An unpowered rail-car wheel needs a short rotating axle held in a bearing on either side. Its wheel has a hub 140 mm long with a 110 mm bore, pressed on and keyed. From the hub's middle, bearings of 90 mm bore and 40 mm width are centred 140 mm each way, and 105 mm lip seals run between 101 and 113 mm. A flat end plate outside each bearing clamps its inner ring with two M12 bolts, 64 mm apart. The wheel load is 95 kN, reversing in the axle at every turn, about a million turns a year, with some 9.5 kN of thrust toward the track's middle, acting at the rail, 200 mm below the axis. Dust and grease surround it. Build rate: 120 axles a year.

Because the axle turns under a fixed load, fatigue governs. Half the wheel load, 47.5 kN at 140 mm, bends the middle by 6.65 kN m, and the thrust adds 9.5 × 0.2 / 2 = 0.95. The 110 mm seat, less its 10 mm deep keyway, then runs at about 64 MPa. That leaves room for the stress rise under a press fit in quenched and tempered C45.

The bar is turned and ground, 318 mm long. A 125 mm collar on the inboard side of the hub takes the rail's thrust. The 105 mm steps serve both as seal tracks and as shoulders for the bearings. Outside each seal track a slope of 2.5 mm over 7 mm opens the lip gently during fitting.

Each end stops 1 mm inside the bearing's outer face, so the end plate presses on the ring and not on the axle. The M12 holes are tapped 22 mm deep.

The model, in CadQuery:

```python
"""Idle axle."""

import math
import cadquery as cq

HUB_L = 140
BEARING_BORE = 90
BEARING_W = 40
BEARING_Y = 140  # from the wheel's middle
JOURNAL_D = BEARING_BORE + 0.02  # m6
WHEEL_BORE = 110
SEAT_D = WHEEL_BORE + 0.09  # s6
SEAL_D = 105
SEAL_LEAD = (2.5, 7)  # radial and along: the 20 degree lead-in that DIN 3760 asks before a lip
AXLE_COLLAR_D, AXLE_COLLAR_W = 125, 15
AXLE_END = BEARING_Y + BEARING_W / 2 - 1  # 1 short, so that the end plate clamps the ring
LEAD_IN = 1
CENTRE_DEEP, CENTRE_ANGLE = 7, 60
RELIEF_W, RELIEF_DEEP = 3, 0.4  # lets the grinding wheel run out
WHEEL_KEY = (28, 16, 110, 10)  # DIN 6885: width, height, length, depth in the shaft
KEY_GRIP = 0.05  # a shaft's keyway is P9
RETAINER_PITCH = 64
RETAINER_TAP = 22
BOTH = (-1, 1)


def lead_in(d):
    """Radial and along, on the edge of a step of this diameter."""
    return SEAL_LEAD if d == SEAL_D else (LEAD_IN, LEAD_IN)


def shaft_outline(steps):
    """Radius and z along a shaft of steps (diameter, from, to): a lead-in on each edge, a relief at each shoulder."""
    points = []
    for k, (d, z0, z1) in enumerate(steps):
        for z, way, beside in ((z0, 1, k - 1), (z1, -1, k + 1)):
            if 0 <= beside < len(steps) and steps[beside][0] > d:
                end = [(d / 2 - RELIEF_DEEP, z), (d / 2 - RELIEF_DEEP, z + way * RELIEF_W), (d / 2, z + way * RELIEF_W)]
            else:
                end = [(d / 2 - lead_in(d)[0], z), (d / 2, z + way * lead_in(d)[1])]
            points += end[::way]
    return points


def keyed_shaft(steps, keyways):
    start, end, centre = steps[0][1], steps[-1][2], CENTRE_DEEP * math.tan(math.radians(CENTRE_ANGLE / 2))
    shaft = (
        cq.Workplane("XZ")
        .polyline([(0, start + CENTRE_DEEP), (centre, start), *shaft_outline(steps), (centre, end), (0, end - CENTRE_DEEP)])
        .close()
        .revolve(360, (0, 0, 0), (0, 1, 0))
    )
    for (width, height, length, depth), d, z in keyways:
        keyway = (
            cq.Workplane("YZ", origin=(d / 2 - depth, 0, z))
            .slot2D(length, width - KEY_GRIP, 90)
            .extrude(height)
        )
        shaft = shaft.cut(keyway)
    return shaft


SHOULDER = BEARING_Y - BEARING_W / 2
AXLE_STEPS = [
    (JOURNAL_D, -AXLE_END, -SHOULDER),
    (SEAL_D, -SHOULDER, -HUB_L / 2 - AXLE_COLLAR_W),
    (AXLE_COLLAR_D, -HUB_L / 2 - AXLE_COLLAR_W, -HUB_L / 2),
    (SEAT_D, -HUB_L / 2, HUB_L / 2),
    (SEAL_D, HUB_L / 2, SHOULDER),
    (JOURNAL_D, SHOULDER, AXLE_END),
]
AXLE_KEYWAYS = [(WHEEL_KEY, WHEEL_BORE, 0)]
RETAINER_HOLES = [(0, k * RETAINER_PITCH / 2) for k in BOTH]

shaft = keyed_shaft(AXLE_STEPS, AXLE_KEYWAYS)
for end in BOTH:
    holes = (
        cq.Workplane("XY", origin=(0, 0, end * AXLE_END))
        .pushPoints(RETAINER_HOLES)
        .circle(12 / 2)
        .extrude(-end * RETAINER_TAP)
    )
    shaft = shaft.cut(holes)

result = shaft
```
